A spacer is needed on the drum of a hand-cranked carriage, between its worm wheel and a sprocket that sometimes spins freely.

- Datum: the worm wheel's side face, distances toward the sprocket.
- Sprocket: its hub, 52 across, starts at 7.2 and needs 0.2 of float.
- Both sit on a sleeve of 21.95. A 4 mm wide key in it stands up to 12.5 from the axis and reaches 5.5 past the datum.
- The sleeve has a 2.5 mm oil hole at 3.5, a quarter turn from the key. Oil from a can must get there from outside.
- The worm crosses close by: 23 over its thread, its axis 37 from the drum's and 5.5 behind the datum.
- Side push from the worm wheel: 70 N, as the worm takes 0.7 N m at 10 mm radius. Speed: under 3 rpm, in grit.

The length follows from the gap: 7 mm leaves the sprocket its 0.2 of float.

The diameter is a compromise. A wide face steadies the sprocket, but the worm passes just above. At the ring's near face the worm's thread comes down to 37 - 10.1 = 26.9 mm from the axis. An outside diameter of 52, flush with the sprocket's hub, leaves 0.9 mm.

The ring has a keyway although it carries no torque. The key keeps it from creeping round, so its 2.5 mm radial hole stays in line with the one in the sleeve, and a drop of oil runs straight through to the axle. But the ring also slides on turned end for end, and a hole through one wall alone would then stand half a turn from the sleeve's and let no oil in. So the 2.5 mm hole is carried on through the opposite wall, and one of the two openings meets the sleeve's hole either way. The other ends blind on the sleeve and looks the same from outside, so oil must be put into both.

Brass runs well against a steel sprocket when oil is scarce, and 70 N over this face is negligible. The ring is turned, broached and drilled; 0.4 mm chamfers keep burrs off the running faces at bore and rim. The keyway's edges on both faces and the oil hole's edges, in the bore and outside, are drawn sharp, and must be deburred after broaching and drilling.

CAD program (FreeCAD, mm):

```python
"""Thrust ring."""

import FreeCAD as App
import Part
from FreeCAD import Vector

GEAR_W = 11
WORM_X = -22.5
DRUM_D = 52  # thrust ring and sprocket hub
RING_FROM, RING_TO = WORM_X + GEAR_W / 2, -10
QUILL_D = 22
KEY_W = 4
KEYWAY_R = QUILL_D / 2 + 1.8

width = RING_TO - RING_FROM
edge = 0.4

ring = Part.makeCylinder(DRUM_D / 2, width).cut(Part.makeCylinder(QUILL_D / 2, width))
ring = ring.makeChamfer(edge, [e for e in ring.Edges if isinstance(e.Curve, Part.Circle)])

keyway = Part.makeBox(KEYWAY_R, KEY_W, width, Vector(0, -KEY_W / 2, 0))

# through both walls, as the ring fits either way round
oil_hole = Part.makeCylinder(2.5 / 2, DRUM_D + 2, Vector(0, DRUM_D / 2 + 1, width / 2), Vector(0, -1, 0))

result = ring.cut(keyway).cut(oil_hole)
Part.show(result)
```
